Twenty of these a year join the hip pivot of a walking exoskeleton to the thigh and hold the bevel drive beside it, under 60 N m both ways. From the pivot axis and the joint's middle plane, a 10 mm tongue with lugs of 28 mm radius swings between needle bearings 17 × 30 × 13, whose inner faces lie 6 mm each side; their caps sit 18 mm out on three M3 screws at 19 mm radius, and the lugs stop on an 8 mm pin 24 mm below. A 30 mm spigot, 22 mm long with M4 cross bolts 7 and 17 mm up, and M4 set screws from inboard at the same heights, enters from 57 mm below; a 40 mm pinion sleeve with a 42 × 2 mm bottom rim stands 52 mm outboard, its motor flange on four M4 screws at 24.5 mm radius, 35° and 105° to either side of outboard, and a gear guard rests 44 mm below the pivot, with M3 screws 13 mm out and 33.5 mm down on faces 19 mm ahead and behind.

The two gear axes have to meet, so pivot, socket and drive seat come from one block of 7075, with both bearing seats bored in line. Bolted parts would add their errors at the mesh.

A 12 mm slot clears the tongue by 1 mm a side and leaves two 12 mm cheeks. Each bearing stands 1 mm proud, for its cap to hold. The slot ends 31 mm below the pivot, 3 mm past the lugs, and another 3 mm of metal parts it from the 23 mm deep socket.

At the end of travel the stop pin carries 60 N m / 24 mm = 2.5 kN. Over two cheeks that is 2,500 / (2 × 12 × 8) = 13 MPa.

The shelf fills the height between guard and flange, 13 mm. Its 29 mm end radius leaves 2.2 mm outside the flange screws' holes. A shallow recess underneath takes the sleeve's rim, so the flange closes flat against the shelf.

CAD program (FreeCAD, mm):

```python
"""Hip housing."""

import math
import FreeCAD as App
import Part
from FreeCAD import Vector

HOUSING_DROP = 57  # from a pivot to the underside of its housing
PITCH = {3: 0.5, 4: 0.7, 5: 0.8, 6: 1}
CLEAR = {3: 3.4, 4: 4.5, 5: 5.5, 6: 6.6}
LEAD = 0.4  # lead-in chamfer of seats and spigots
OUTER_D = 30
TUBE_HOLE = 4.3
SOCKET_PLAY = 0.1
SPIGOT_BOLTS = (7, 17)
HOUSING_SOCKET = 23
FORK_W, FORK_D, CHEEK_R, FORK_SLOT, FORK_FLOOR = 36, 38, 23, 12, 31
JOINT_BEARING = (17, 30, 13)  # NA4903
JOINT_SEAT = JOINT_BEARING[1] - 0.02  # N7
CAP_CIRCLE = 19
STOP_ARM = 24
STOP_PIN = 8
DRIVE_X = 52  # from the tube's axis to the motor's
GUARD_SCREW = (13, -33.5)
SHELF_TOP, HIP_SHELF_R, SLEEVE_D = -44, 29, 40
DRIVE_CIRCLE, DRIVE_SCREWS = 24.5, (-105, -35, 35, 105)
SLEEVE_RIM = (42, 2)
OUT, BACK, UP = Vector(1, 0, 0), Vector(0, 1, 0), Vector(0, 0, 1)
IN, FRONT, DOWN = Vector(-1, 0, 0), Vector(0, -1, 0), Vector(0, 0, -1)


def sin(angle):
    return math.sin(math.radians(angle))


def cos(angle):
    return math.cos(math.radians(angle))


def ring(radius, angles, z=0, x=0):
    """Points on a bolt circle about z."""
    return [Vector(x + radius * cos(a), radius * sin(a), z) for a in angles]


def cap_screws(x):
    """The three screws round a pivot."""
    return [Vector(x, CAP_CIRCLE * sin(a), CAP_CIRCLE * cos(a)) for a in (0, 120, 240)]


def keyhole(radius, length, fillet):
    """Disc about the origin with a neck as wide as the fork towards -x, filleted where they meet."""
    w = FORK_D / 2
    reach = radius + fillet
    x = -math.sqrt(reach**2 - (w + fillet) ** 2)
    centre = Vector(x, w + fillet, 0)
    on_disc = centre * (radius / reach)
    on_neck = Vector(x, w, 0)
    middle = centre + ((on_disc + on_neck) * 0.5 - centre).normalize() * fillet

    def low(p):
        return Vector(p.x, -p.y, 0)

    edges = [
        Part.Arc(low(on_disc), Vector(radius, 0, 0), on_disc).toShape(),
        Part.Arc(on_disc, middle, on_neck).toShape(),
        Part.LineSegment(on_neck, Vector(-length, w, 0)).toShape(),
        Part.LineSegment(Vector(-length, w, 0), Vector(-length, -w, 0)).toShape(),
        Part.LineSegment(Vector(-length, -w, 0), low(on_neck)).toShape(),
        Part.Arc(low(on_neck), low(middle), low(on_disc)).toShape(),
    ]
    return Part.Face(Part.Wire(edges))


def holes(points, into, d, depth, lead=0):
    """Round holes from these points; lead: a chamfer at the mouth."""
    tools = []
    for p in points:
        tools.append(Part.makeCylinder(d / 2, depth, p, into))
        if lead:
            tools.append(Part.makeCone(d / 2 + lead, d / 2, lead, p, into))
    return tools


def tapped(points, into, m, depth):
    """Blind threads, drilled three pitches deeper."""
    core, drilled = m - PITCH[m], depth + 3 * PITCH[m]
    tools = []
    for p in points:
        tools.append(Part.makeCylinder(m / 2, depth, p, into))
        tools.append(Part.makeCylinder(core / 2, drilled, p, into))
        tools.append(Part.makeCone(core / 2, 0, 0.3 * core, p + into * drilled, into))
    return tools


def guard_screw(way):
    """On the front or the back of a fork."""
    return [Vector(GUARD_SCREW[0], way.y * FORK_D / 2, GUARD_SCREW[1])]


def housing():
    """Fork, tube socket and the shelf that carries the drive, in one piece, so that the gear axes meet."""
    half = FORK_W / 2
    shelf_h = HOUSING_DROP + SHELF_TOP

    fork = keyhole(CHEEK_R, HOUSING_DROP, 8).extrude(UP * FORK_W)
    fork.translate(DOWN * half)
    fork.rotate(Vector(0, 0, 0), BACK, -90)

    shelf = keyhole(HIP_SHELF_R, DRIVE_X, 10).extrude(UP * shelf_h)
    shelf.translate(Vector(DRIVE_X, 0, -HOUSING_DROP))
    piece = fork.fuse(shelf).removeSplitter()

    slot_y = CHEEK_R + 1
    slot = Part.makeBox(FORK_SLOT, 2 * slot_y, 2 * FORK_FLOOR, Vector(-FORK_SLOT / 2, -slot_y, -FORK_FLOOR))
    slot = slot.makeFillet(5.5, [e for e in slot.Edges if e.BoundBox.YLength > slot_y])

    tools = [slot]
    for way in (IN, OUT):
        tools += holes([way * -half], way, JOINT_SEAT, half, LEAD)
    tools += holes(cap_screws(-half), OUT, 3, FORK_W)
    tools += holes([Vector(-half, 0, -STOP_ARM)], OUT, STOP_PIN, FORK_W)
    tools += holes([Vector(0, 0, -HOUSING_DROP)], UP, OUTER_D + SOCKET_PLAY, HOUSING_SOCKET, LEAD)
    tools += holes([Vector(0, -FORK_D / 2, z - HOUSING_DROP) for z in SPIGOT_BOLTS], BACK, TUBE_HOLE, FORK_D)
    tools += holes([Vector(-half, 0, z - HOUSING_DROP) for z in SPIGOT_BOLTS], OUT, 4, half)
    tools += holes([Vector(DRIVE_X, 0, -HOUSING_DROP)], UP, SLEEVE_D, shelf_h)
    tools += holes(ring(DRIVE_CIRCLE, DRIVE_SCREWS, SHELF_TOP, DRIVE_X), DOWN, CLEAR[4], shelf_h)
    for way in (FRONT, BACK):
        tools += tapped(guard_screw(way), way * -1, 3, 6)
    tools += holes([Vector(DRIVE_X, 0, -HOUSING_DROP)], UP, SLEEVE_RIM[0] + 0.3, SLEEVE_RIM[1])

    for tool in tools:
        piece = piece.cut(tool)
    return piece.removeSplitter()


result = housing()
Part.show(result)
```
